This is the outboard cover of a robot's fixed left arm. Datum: the ball tube's axis at the shoulder, x inboard, y forward, z up, mm.

- It meets the inboard cover at x = 0 and the shoulder cover at y = 152. When the arm is aimed, before its clamp is tightened, it turns by up to 8.9° either way about the datum axis, and the shoulder cover stays still.
- Inside, a 50 mm tube rises at 11° from (y 86, z 0). At y = 300 a duct with a 56.4 socket takes over, which turns down at y = 370, leaning 25° inboard. Leads run above it and go down in front of it, as far as y = 416.
- Duct ribs end at x = -14 and take 3.5 × 13 tapping screws at (y 278, z 3) and (314, 11), entering by 9.
- A top cover's lower edge runs at z = 90 to y = 232, falls to 76 at y = 262, and rises from y = 428. Its 3.5 × 13 screws come down at x = -26, y = 182, 308 and 414, clamping 4.2.
- Only knocks load it.
- 100 a year.

A faceted shell with inside bosses, at 100 a year, does not earn a mould. It is sintered in PA12 and painted.

The wall is 3 mm and the edges are rounded to 7 mm, which suits knocks. The outside lies at most 41 mm from the middle plane, so the inside stays well clear of the duct's 56.4 mm socket.

Two 11 mm bosses reach in to x = -14 and rest on the duct's ribs. Their screws clamp 4 mm and sit in 8 mm wells, out of sight. For the top cover, three blocks grow from the side wall just under its edge, with 2.8 mm pilots 11 mm deep.

The seams to the inboard and top covers are set back by 0.2 mm, so that a 0.4 mm line is left and nothing rubs. Where the top cover's edge falls from y = 232 to 262, a shift forward as well as down would leave only 0.19 mm, which paint and the sintering's tolerance can close. So this cover's sloping edge lies 0.5 mm further back, which is 0.21 mm square to the slope, and the line is 0.4 mm wide there too. The rear wall is flat and square to the datum axis, and starts at y = 152.4, so the arm turns 0.4 mm clear of the shoulder cover. It is open for tube and leads. The underside is open from y = 340 to 420, tilted by the duct's 25°, which lets both duct and leads pass down.

The model, in FreeCAD:

```python
"""Left arm outer cover."""

import math
import FreeCAD as App
import Part
from FreeCAD import Vector

X = Vector(1, 0, 0)
Z = Vector(0, 0, 1)
LEFT_ELBOW, LEFT_ROLL = (0, 350, 55), 25
DUCT_Y = 20
WALL, SEAM, COVER_R = 3, 0.2, 7  # SEAM: half the gap between two covers; COVER_R: the blend between facets
LEFT_ARM = [(152.4, -40, 40, -22, 86, 18), (182, -41, 41, -20, 111, 18), (385, -41, 41, 0, 124, 20), (440, -40, 40, 8, 108, 20), (474, -36, 36, 20, 76, 19)]
LEFT_ARM_SEAM = [(140, 90), (232, 90), (262, 76), (428, 76), (438, 140)]  # lower edge of the white top cover
SLOPE_BACK = 0.5  # this cover's edge lies further back along the seam's slope, which keeps the line 0.4 wide there
LEFT_DROP = App.Placement(Vector(*LEFT_ELBOW), App.Rotation(Vector(0, 1, 0), -LEFT_ROLL))  # the forearm's frame, which leans with the duct
CLEARANCE, HEAD = 3.9, 6.6  # for the 3.5 x 13 tapping screws
TAPPING_PILOT = 2.8
SCREW_LENGTH = 13
SIDE_GRIP, TOP_GRIP = 4, 4.2  # what the screws clamp

side = -1

# where the screws enter the threaded piece
ARM_SIDE_SCREWS = [(side * 14, 278, 3), (side * 14, 314, 11)]
ARM_TOP_SCREWS = [(side * 26, y, z - SEAM) for y, z in ((182, 90), (308, 76), (414, 76))]


def block(x0, x1, y0, y1, z0, z1):
    return Part.makeBox(abs(x1 - x0), abs(y1 - y0), abs(z1 - z0), Vector(min(x0, x1), min(y0, y1), min(z0, z1)))


def rod(at, way, d, start, end):
    """A cylinder on the line through at, from start to end along way."""
    return Part.makeCylinder(d / 2, end - start, Vector(*at) + way * start, way)


def blended(rings, radius):
    """The body of flat facets between rings of corners, grown by radius so that all its edges are round."""
    facets = [rings[0], rings[-1][::-1], *([p[k], p[k - 1], q[k - 1], q[k]] for p, q in zip(rings, rings[1:]) for k in range(len(p)))]
    faces = [Part.Face(Part.makePolygon([*facet, facet[0]])) for facet in facets]
    core = Part.makeSolid(Part.makeShell(faces))
    return Part.makeSolid(core.makeOffsetShape(radius, 1e-4, inter=True, join=0))


def faceted(rows, wall=0):
    """A body through eight-sided sections along y; with a wall, the room inside it."""
    rings = []
    for k, (s, a0, a1, b0, b1, facet) in enumerate(rows):
        s += COVER_R * ((k == 0) - (k == len(rows) - 1))
        a0, a1, b0, b1 = a0 + COVER_R, a1 - COVER_R, b0 + COVER_R, b1 - COVER_R
        c = facet - 0.6 * COVER_R
        octagon = [(a0, b0 + c), (a0 + c, b0), (a1 - c, b0), (a1, b0 + c), (a1, b1 - c), (a1 - c, b1), (a0 + c, b1), (a0, b1 - c)]
        rings.append([Vector(a, s, b) for a, b in octagon])
    return blended(rings, COVER_R - wall)


def arm_top_region(gap):
    rear, *slope, low, front = LEFT_ARM_SEAM
    edge = [rear, *[(y - SLOPE_BACK, z) for y, z in slope], low, front, (rear[0], front[1])]
    points = [Vector(-60, y + gap, z - gap) for y, z in edge]
    return Part.Face(Part.makePolygon([*points, points[0]])).extrude(X * 120)


# the room inside the cover, with ribs and bosses left standing in it
ribs = [rod(p, X * side, 11, 0, 200) for p in ARM_SIDE_SCREWS]
ribs += [block(side * 21, side * 50, y - 5, y + 5, z - 13, z + 1) for _, y, z in ARM_TOP_SCREWS]
room = faceted(LEFT_ARM, WALL)
for rib in ribs:
    room = room.cut(rib)

half = faceted(LEFT_ARM).cut(room)
half = half.common(block(side * SEAM, side * 60, 100, 500, -50, 150))

duct = block(-28, 28, DUCT_Y - 30, DUCT_Y + 50, -90, -35).transformed(LEFT_DROP.toMatrix())
cuts = [arm_top_region(SEAM), block(-27, 27, 140, 160, -14, 70), duct]

# clearance holes, with counterbores for the heads
for p in ARM_SIDE_SCREWS:
    cuts.append(rod(p, X * side, CLEARANCE, 0, SIDE_GRIP))
    cuts.append(rod(p, X * side, math.ceil(HEAD + 0.5), SIDE_GRIP, SIDE_GRIP + 40))

# pilot holes for the top cover's screws
thread_depth = math.ceil(SCREW_LENGTH - TOP_GRIP + 1.5)
for p in ARM_TOP_SCREWS:
    cuts.append(rod(p, Z, TAPPING_PILOT, -thread_depth, 0))

for tool in cuts:
    half = half.cut(tool)

result = half.removeSplitter()
Part.show(result)
```
